This part is the roof of a robot's chassis and the floor of its lift. 200 a year; at most 15 kg. Its edge shows as a band round the body, 545 × 760 mm with R50 corners. Positions in mm from its centre (x across, y back).

- Supports: two walls below with heads 230 long, M6 nuts at x ±155, y ±32 and ±95, screwed from above. Each head has a 6.6 hole for a dowel at x ±155, y 0.
- Four lead screws at ±140, ±150: bearings of 35 outside diameter rest on the plate, with 25 mm locknuts below. Housings: four M5 on an 82 circle. Up to 1,150 N down on each.
- Four guide posts at ±175, ±235: sockets with a 24 × 3 spigot, three M5 on a 44 circle.
- Gearmotor at 0, −190: 60 square body hanging through; M5 at 76 × 56.
- Cables to the deck pass near the middle.
- A bellows above moves 24 litres of air in 5 s.
- Two belt idlers: M8 at ±52, −129.5. Limit switch bracket: M4 at ±10, 60.
- Covers screwed on from above: the hood, M3 at ±266.5, y 0 and ±250, and its clip, M3 at ±10, −367; the neck under the bellows, M4 at ±220.5, y 0 and ±290, and at ±130, ±328.
- Covers and brackets hung below, screwed from below: M4 at ±92.2, −191.8; ±204, −133.7; ±230, −63 and 45; ±160 and ±180, 366.
- Six M4 cover screws under the plate are driven from above, through it: at ±106.1, −218.4; ±217.9, −160.3; ±259, −15.

The mass limit settles the material. At 10 mm thick the plate weighs about 10 kg in 6061 aluminium; in steel it would be 28 kg. Ten millimetres also gives the M5 screws of housings and sockets a full thread.

Outline and windows are laser cut. Seats and spigot holes are then milled in one set-up, because screws and posts must stand true to each other. Each bearing seat is 35 mm wide and 2 mm deep over a 29 mm hole: 3 mm of metal supports the outer ring, and the locknut passes.

The lead screws stand 35 mm beyond the ends of the 230 mm long wall heads. Over 100 mm of width that bends the plate by 1,150 × 35 / (100 × 10² / 6) = 24 MPa, which is low.

Three windows serve cables (170 × 130 mm), air (220 × 90 mm) and gearmotor (62 mm square). Two 6 mm dowels find the walls when the finished lift is lowered.

CAD program (CadQuery, mm):

```python
"""Top plate. The black band round the waist: roof of the chassis and floor of the lift. Two dowels find the webs, the walls below, and it is screwed down from above.
x and y start at the plate's centre, z at the ground under the robot: the plate lies from z = 342 to 352."""

import math
import cadquery as cq

HALF_W, HALF_L, CORNER = 272.5, 380, 50
SHEET = 2
TRIM = 342
PLATE_T = 10
LIFT_FLOOR = TRIM + PLATE_T
FRONT_SCREW = (170, 106)
STAY_SCREW = (10, 12)
WAIST_X = 247
WAIST_Y = -126
NOSE_X = 45
NOSE_Y = -231
SHELF_SCREWS, WAIST_SCREW_OUT, PANEL_SHELF_SCREW = (60, 186), 17, (259, -15)
PANEL_TOP_SCREWS = ((230, -63), (230, 45))
WAIST_SCREW_IN = 13
GROOVE_YS = (-250, 0, 250)
GROOVE_SCREW_IN = 6
CLIP_SCREW = (10, -367)
NECK_X = 251.5
NECK_Y = 359
NECK_SIDE_SCREWS = (-290, 0, 290)
NECK_END_SCREWS = (-130, 130)
NECK_FOOT_IN = 31
SERVO = 60
WEB_X = 140
WEB_T = 5
WEB_IN = WEB_X - WEB_T
WEB_BOLT_OUT = 20
WEB_TOP_YS = (-95, -32, 32, 95)
PLATE_WINDOW = (170, 130)
WINDOW_R = 10
PLATE_WINDOWS = ((0, -25),)
SCREW_AT, POST_AT, LIFT_MOTOR_Y, IDLER_AT = (140, 150), (175, 235), -190, (52, -131.5)
THRUST_BEARING = (15, 35, 22)
THRUST_SUNK = 2
HOUSING_CIRCLE = 82
IDLER_THROW = 2
SOCKET_CIRCLE = 44
SOCKET_SPIGOT = 24
SOCKET_PILOT = 3.5
LIFT_GEAR_BOLT = (38, 28)
LIMIT_SCREW = (10, 60)
CLEAR = {2: 2.4, 3: 3.4, 4: 4.5, 5: 5.5, 6: 6.6, 8: 9}  # ISO 273 medium


def both(x, y):
    return [(x, y), (-x, y)]


def four(x, y):
    return [(x, y), (-x, y), (x, -y), (-x, -y)]


def polar(r, angles):
    return [(r * math.cos(math.radians(a)), r * math.sin(math.radians(a))) for a in angles]


def bolt_circle(d, count, start=0):
    return polar(d / 2, [start + 360 * k / count for k in range(count)])


def around(centres, spots):
    return [(x + u, y + v) for x, y in centres for u, v in spots]


WEB_HEADS = [spot for y in WEB_TOP_YS for spot in both(WEB_IN + WEB_BOLT_OUT, y)]
WEB_DOWELS = both(WEB_IN + WEB_BOLT_OUT, 0)
STAY_FEET = around(both(FRONT_SCREW[0], HALF_L - SHEET), both(STAY_SCREW[0], -STAY_SCREW[1]))
WAIST_WAY = cq.Vector(WAIST_X - NOSE_X, WAIST_Y - NOSE_Y, 0).normalized()
WAIST_OUT = cq.Vector(WAIST_WAY.y, -WAIST_WAY.x, 0)


def waist_spots(out):
    places = [cq.Vector(NOSE_X, NOSE_Y, 0) + WAIST_WAY * s + WAIST_OUT * out for s in SHELF_SCREWS]
    return [spot for place in places for spot in both(place.x, place.y)]


SHELF_SPOTS = waist_spots(WAIST_SCREW_OUT) + both(*PANEL_SHELF_SCREW)
HANGER_SPOTS = waist_spots(-WAIST_SCREW_IN) + [s for spot in PANEL_TOP_SCREWS for s in both(*spot)]
GROOVE_SPOTS = [spot for y in GROOVE_YS for spot in both(HALF_W - GROOVE_SCREW_IN, y)]
SCREW_SPOTS, POST_SPOTS, IDLER_SPOTS = four(*SCREW_AT), four(*POST_AT), both(*IDLER_AT)
IDLER_BOLTS = around(IDLER_SPOTS, [(0, IDLER_THROW)])
HOUSING_BOLTS = bolt_circle(HOUSING_CIRCLE, 4, 45)
SOCKET_BOLTS = bolt_circle(SOCKET_CIRCLE, 3, 90)
LIFT_GEAR_BOLTS = around([(0, LIFT_MOTOR_Y)], four(*LIFT_GEAR_BOLT))


def neck_spots(inset):
    return [s for y in NECK_SIDE_SCREWS for s in both(NECK_X - inset, y)] + [(x, way * (NECK_Y - inset)) for x in NECK_END_SCREWS for way in (1, -1)]


top = cq.Workplane("XY", origin=(0, 0, LIFT_FLOOR))


def slab(width, height, radius, at=((0, 0),)):
    """A rounded block as thick as the plate, down from its top face."""
    return top.pushPoints(at).rect(width, height).extrude(-PLATE_T).edges("|Z").fillet(radius)


# a thread is a hole of its major diameter
plate = (
    slab(2 * HALF_W, 2 * HALF_L, CORNER)
    .cut(slab(*PLATE_WINDOW, WINDOW_R, PLATE_WINDOWS))
    .cut(slab(220, 90, 15, [(0, 255)]))  # the bellows breathes through it
    .cut(slab(SERVO + 2, SERVO + 2, 4, [(0, LIFT_MOTOR_Y)]))
    .pushPoints(SCREW_SPOTS).hole(THRUST_BEARING[1], THRUST_SUNK)
    .pushPoints(SCREW_SPOTS).hole(29, PLATE_T)
    .pushPoints(POST_SPOTS).hole(SOCKET_SPIGOT, SOCKET_PILOT)
    .pushPoints(WEB_HEADS).hole(CLEAR[6], PLATE_T)
    .pushPoints(WEB_DOWELS).hole(6, PLATE_T)
    .pushPoints(SHELF_SPOTS).hole(CLEAR[8], PLATE_T)  # for the driver
    .pushPoints(IDLER_BOLTS).hole(8, PLATE_T)
    .pushPoints(around(SCREW_SPOTS, HOUSING_BOLTS) + around(POST_SPOTS, SOCKET_BOLTS) + LIFT_GEAR_BOLTS).hole(5, PLATE_T)
    .pushPoints(neck_spots(NECK_FOOT_IN) + both(*LIMIT_SCREW) + HANGER_SPOTS + STAY_FEET).hole(4, PLATE_T)
    .pushPoints(GROOVE_SPOTS + both(*CLIP_SCREW)).hole(3, PLATE_T)
)

result = plate
```
